Seat for a 5.5 kg battery in the bottom of a buoy, 24 a year. The battery is 198 × 166 × 170 high, centred, and is held down by two 25 mm webbing straps that run under your part, 45 either side of the middle.

From the centre, four M6 studs stand at (±165, ±100). Your part rests there on 14 mm tubes, and posts clamp it from above. A mooring bolt's thread ends 13 below it on the centre line: if the hull's floor is ever pushed up, that thread must meet metal before it meets the battery. Reckon with 3 g when the buoy is set down hard. Damp air, perhaps some seawater.

Sheet does this with no tooling: 1.5 mm 5052, laser cut and bent, which bends well and stands damp salt air. The floor is 360 × 230 mm and unbroken over the bolt, as the guard against it.

Two 20 mm lips along the long sides stiffen it. At 3 g the battery weighs 162 N, so each pair of studs takes 81 N. With the weight spread evenly, the middle sees 81 × 0.1155 = 9.4 N m. The lipped floor there has about 360 mm³, which gives 26 MPa.

A tab 110 mm wide and 20 mm high stands at each end of the battery, with 1.5 mm of room, and stops it sliding lengthwise. Relief slots keep the tabs' bends from tearing. The straps pass through four 32 × 4 mm slots right beside the battery, so they also hold it sideways.

The part in FreeCAD (millimetres):

```python
"""Cradle. Its underside is z = 0. Two lips stiffen it, a tab stands at each end of the battery, and its whole floor guards the battery from the mooring eye."""

import FreeCAD as App
import Part
from FreeCAD import Vector

M6_HOLE = 6.6
LUG_CORNER = 3
POST_GRID = (330, 200)
CRADLE, CRADLE_T, CRADLE_BEND, CRADLE_LIP = (360, 230), 1.5, 1.5, 20
CRADLE_TAB, RELIEF = 110, 8  # the tab at each end of the battery; the straps' slots hold it sideways
BATTERY = (198, 166, 170)
STRAP_T = 1.2
STRAP_X = 45
STRAP_SLOT = (32, 4)
BOTH = (-1, 1)


def grid(width, depth, centre=(0, 0)):
    return [(centre[0] + sx * width / 2, centre[1] + sy * depth / 2) for sx in BOTH for sy in BOTH]


STRAP_SLOTS = grid(2 * STRAP_X, BATTERY[1] + STRAP_T)


def rounded_block(length, width, bottom, top, radius):
    """A block along X, centred on the Z axis, with its two long bottom edges rounded."""
    block = Part.makeBox(length, width, top - bottom, Vector(-length / 2, -width / 2, bottom))
    edges = [
        e for e in block.Edges
        if abs(e.CenterOfMass.z - bottom) < 1e-4 and abs(abs(e.CenterOfMass.y) - width / 2) < 1e-4
    ]
    return block.makeFillet(radius, edges)


def bent_strip(width, lip, thickness, radius, length):
    """Sheet of one thickness along X, bent up to a lip at each side; width and lip are those of its outer face."""
    outer = rounded_block(length, width, 0, lip, radius + thickness)
    inner = rounded_block(length, width - 2 * thickness, thickness, lip + 1, radius)
    return outer.cut(inner)


def slot(at, length, width):
    """A cutter for a slot along X, as deep as the cradle's floor."""
    x, y = at
    r = width / 2
    left, right = x - length / 2 + r, x + length / 2 - r
    a, b = Vector(left, y - r, 0), Vector(right, y - r, 0)
    c, d = Vector(right, y + r, 0), Vector(left, y + r, 0)
    outline = Part.Wire([
        Part.LineSegment(a, b).toShape(),
        Part.Arc(b, Vector(right + r, y, 0), c).toShape(),
        Part.LineSegment(c, d).toShape(),
        Part.Arc(d, Vector(left - r, y, 0), a).toShape(),
    ])
    return Part.Face(outline).extrude(Vector(0, 0, CRADLE_T))


def cradle_openings():
    """What is cut from the cradle's floor: room and reliefs round each tab, the straps' slots and the studs' holes."""
    room_x, room_y = CRADLE[0] / 2, CRADLE_TAB + 2 * RELIEF
    openings = []
    for side in BOTH:
        centre_x = side * (BATTERY[0] / 2 + room_x / 2)
        openings.append(Part.makeBox(room_x, room_y, CRADLE_T, Vector(centre_x - room_x / 2, -room_y / 2, 0)))
    openings += [slot(at, 2 * RELIEF, RELIEF) for at in grid(BATTERY[0], CRADLE_TAB + RELIEF)]
    openings += [slot(at, *STRAP_SLOT) for at in STRAP_SLOTS]
    openings += [Part.makeCylinder(M6_HOLE / 2, CRADLE_T, Vector(*at, 0)) for at in grid(*POST_GRID)]
    return openings


x = BATTERY[0] / 2 + CRADLE_BEND + CRADLE_T
cradle = bent_strip(CRADLE[1], CRADLE_LIP, CRADLE_T, CRADLE_BEND, CRADLE[0])
for opening in cradle_openings():
    cradle = cradle.cut(opening)
tabs = bent_strip(2 * x, CRADLE_LIP, CRADLE_T, CRADLE_BEND, CRADLE_TAB)
tabs = tabs.rotated(Vector(0, 0, 0), Vector(0, 0, 1), 90)
cradle = cradle.fuse(tabs).removeSplitter()
corners = [e for e in cradle.Edges if abs(e.CenterOfMass.z - CRADLE_LIP) < 1e-4 and e.Length < 2 * CRADLE_T]
cradle = cradle.makeFillet(LUG_CORNER, corners)

result = cradle
Part.show(result)
```
